Our unmanned carrier needs a housing for its control electronics, 12 a year, in a dusty bay. Datum: centre of the floor, inside the vehicle, y forward.

- Stands on four M8 rubber feet, 125 mm from the centre along each axis.
- Three modules, 110 x 86 mm, at (75, -70), (75, 70) and (-75, -70); M5 screws 104 mm apart along y. The tallest is 85 mm.
- Circuit board, 120 x 110 mm, at (-75, 70), on M3 standoffs 110 x 100 mm apart.
- Four M25 cable glands leave forward, at x -80, 0, 40 and 80.
- A flat lid on a foam gasket squeezed to 3 mm, with M5 screws. They go into M5 standoffs, 6 mm long, pressed into 7.1 mm holes in the box, which stop the lid 3 mm above it. Its heat exchanger, 156 mm square, hangs 25 mm below the lid's underside.

A tank stands 170 mm behind the centre and a battery clamp's upright 220 mm to the left. Contents weigh about 5 kg.

One folded blank of 3 mm aluminium 5052 bends without cracking, needs no paint and is light on its rubber feet. At this number no tool is worth having.

The box is 300 mm square, which holds the four units in a two-by-two grid and stays 20 mm off the tank. It is 120 mm high. The tallest module ends at 88 mm and the heat exchanger at 98, so 10 mm stays free between them.

Only the left and right walls have outward lips, 25 mm wide, for the lid's screws. Behind, towards the tank, a lip would have no room. The other two walls press their edges into the gasket. The lips are folded first, and sealer closes the corner seams.

The floor has holes for clinch nuts and standoffs, so no loose nuts are needed under it. The glands sit 70 mm up the front wall.

CAD program (build123d, mm):

```python
"""Electronics box."""

import math
from build123d import *

BOX_W = 300
BOX_L = 300
BOX_H = 120
BOX_T = 3
BOX_LIP = 25
BOX_FEET = [(0, -125), (0, 125), (-125, 0), (125, 0)]
LID_SCREWS = [(s * (BOX_W / 2 + 16), y) for s in (-1, 1) for y in (-110, 110)]
GLANDS_X, GLAND_Z = (-80, 0, 40, 80), 70
BOARD_AT = (-75, 70)
BOARD_HOLES = [(x, y) for x in (-55, 55) for y in (-50, 50)]
COMPUTER_AT = (75, -70)
CONTROLLER_AT = (75, 70)
CONVERTER_AT = (-75, -70)
MODULE_PITCH = 104
CLEAR = {3: 3.4, 5: 5.5, 6: 6.6, 8: 9, 10: 11, 12: 13.5, 14: 15.5, 16: 17.5, 20: 22, 24: 26}  # ISO 273 clearance holes
Z = Vector(0, 0, 1)
CUT = Mode.SUBTRACT


def sin(angle):
    return math.sin(math.radians(angle))


def tan(angle):
    return math.tan(math.radians(angle))


def outline(*corners, mode=Mode.ADD):
    """A polygon; a third number rounds that corner."""
    points, ends, edges = [Vector(*c[:2]) for c in corners], [], []
    for k, corner in enumerate(corners):
        here, radius = points[k], corner[2] if len(corner) > 2 else 0
        back, on = (points[k - 1] - here).normalized(), (points[(k + 1) % len(points)] - here).normalized()
        half = back.get_angle(on) / 2
        ends.append((here + back * radius / tan(half), here + on * radius / tan(half)))
        if radius:
            edges.append(Edge.make_three_point_arc(ends[k][0], here + (back + on).normalized() * (radius / sin(half) - radius), ends[k][1]))
    edges += [Edge.make_line(ends[k - 1][1], ends[k][0]) for k in range(len(ends)) if (ends[k - 1][1] - ends[k][0]).length > 1e-6]
    add(Face(Wire(edges)), mode=mode)


def holes(diameter, spots):
    with Locations(*spots):
        Circle(diameter / 2, mode=CUT)


def bend(sheet, start, end, angle, thickness, radius):
    """A bend along an edge of a sheet that lies on that plane, to the right of start-end. Gives the flange's plane: x along the edge, y outward."""
    a, b = sheet.from_local_coords(start), sheet.from_local_coords(end)
    edge = Plane(a, b - a, sheet.z_dir)
    axis = Axis(a + sheet.z_dir * (thickness + radius if angle > 0 else -radius), edge.x_dir * math.copysign(1, angle))
    add(Solid.revolve(Face(Wire.make_polygon([a, b, b + sheet.z_dir * thickness, a + sheet.z_dir * thickness])), abs(angle), axis))
    turned = lambda way: way.rotate(Axis((0, 0, 0), axis.direction), abs(angle))
    return Plane(axis.position + turned(a - axis.position), edge.x_dir, turned(edge.z_dir))


def rod(diameter, length, way, *starts, mode=Mode.ADD):
    """Cylinders that run one way from their starts."""
    add([Solid.make_cylinder(diameter / 2, length, Plane(start, z_dir=way)) for start in starts], mode=mode)


def drill(diameter, depth, way, *starts):
    rod(diameter, depth, way, *starts, mode=CUT)


def on_face(spots, z):
    return [(x, y, z) for x, y in spots]


MODULE_SCREWS = [(x, y + s * MODULE_PITCH / 2) for x, y in (COMPUTER_AT, CONTROLLER_AT, CONVERTER_AT) for s in (-1, 1)]
STANDOFFS = [(BOARD_AT[0] + x, BOARD_AT[1] + y) for x, y in BOARD_HOLES]

x, y, out = BOX_W / 2 - 2 * BOX_T, BOX_L / 2 - 2 * BOX_T, BOX_T - 0.3
corners, rise = [(-x, -y), (-x, y), (x, y), (x, -y)], BOX_H - 4 * BOX_T
with BuildPart() as box:
    with BuildSketch():
        outline(*corners)
        holes(CLEAR[8], BOX_FEET)
        holes(6.4, MODULE_SCREWS)
        holes(4.2, STANDOFFS)
    extrude(amount=BOX_T)
    for k, (start, end) in enumerate(zip(corners, corners[1:] + corners[:1])):
        wall, long, lipped = bend(Plane.XY, start, end, 90, BOX_T, BOX_T), math.dist(start, end), k % 2 == 0
        high = rise if lipped else rise + 2 * BOX_T
        with BuildSketch(wall):
            outline((0, 0), (long, 0), (long + out, out), (long + out, high - out), (long, high), (0, high), (-out, high - out), (-out, out))
            if k == 1:
                holes(25.5, [(long / 2 + gland, GLAND_Z - 2 * BOX_T) for gland in GLANDS_X])
        extrude(amount=BOX_T)
        if lipped:
            with BuildSketch(bend(wall, (0, rise), (long, rise), -90, BOX_T, BOX_T)):
                outline((0, 0), (long, 0), (long, BOX_LIP, 4), (0, BOX_LIP, 4))
            extrude(amount=BOX_T)
    drill(7.1, BOX_T, -Z, *on_face(LID_SCREWS, BOX_H))

result = box.part
```
